The tank of our solvent degreaser is wide where its cooling coils lie and narrow at the mouth. This part closes the step between the two. All sizes are centred on the mouth.

- Below: walls of 2 mm stainless 304, level on top, 884 x 384 mm outside, with outside bends of 4 mm at their two front corners.
- Above: a throat of the same sheet, 800 x 240 mm inside, with inside bends of 2 mm at its two front corners.
- Lifting lugs lie flat against the outside of the lower walls and rise past this part, so it may not project beyond those walls.

A basket of 135 N can hang in the throat. Each long side then carries half, at two points 240 mm apart and up to 22 mm inside the throat's wall. Underneath are solvent vapour at 55 °C and a coil at -25 °C, and no vapour may leak out. We build 20 a year.

A flat ring is all that the step needs: 884 x 384 mm outside, 800 x 240 mm inside, 2 mm thick. It is laser cut in one piece from stainless 304, so that it welds to walls of the same steel and thickness, and it is passivated with the tank.

Along its sides the outer edge is flush with the walls, which leaves the lugs free and gives a corner joint that can be welded tight from outside. Each lug hides 60 mm of this joint, so the ring is welded, and the bead ground flush there, before the lugs go on. The ring's two front corners are rounded to 4 mm, like the walls' bends under them: square corners would project there by 4 x (√2 - 1) = 1.7 mm. The opening is flush with the inside of the throat, so its sides leave no ledge on which solvent could lie. Its corners have the 2 mm radius of the throat's front bends.

The long sides stand in by 72 mm and carry the basket in bending. Half of 135 N at 92 mm from the wall's inner face is 6.2 N m. If only the 240 mm between the two points carries it, the section is 240 x 2² / 6 = 160 mm³, and the stress 39 N/mm².

CAD program (build123d, mm):

```python
"""Tank deck."""

from build123d import *

MOUTH_L = 800
MOUTH_W = 240
TANK_T, TANK_L, TANK_W = 2, 800, 300
END_X, SIDE_Y = TANK_L / 2 + TANK_T, TANK_W / 2 + TANK_T
TROUGH_W = 40
UPPER_X, UPPER_Y = END_X + TROUGH_W, SIDE_Y + TROUGH_W


def block(length, width, z0, z1, places=((0, 0),), radius=0, plane=Plane.XY, mode=Mode.ADD):
    """Rectangular pads from z0 to z1 over the plane."""
    with BuildSketch(plane.offset(z0), mode=Mode.PRIVATE) as section:
        with Locations(*places):
            RectangleRounded(length, width, radius) if radius else Rectangle(length, width)
    extrude(section.sketch, z1 - z0, mode=mode)


def pocket(length, width, z0, z1, places=((0, 0),), radius=0, plane=Plane.XY):
    block(length, width, z0, z1, places, radius, plane, Mode.SUBTRACT)


with BuildPart() as ring:
    block(2 * UPPER_X, 2 * UPPER_Y, 0, TANK_T)
    fillet(ring.edges().filter_by(Axis.Z).group_by(Axis.Y)[0], 2 * TANK_T)  # the front corners follow the walls' bends
    pocket(MOUTH_L, MOUTH_W, 0, TANK_T, radius=TANK_T)

result = ring.part
```
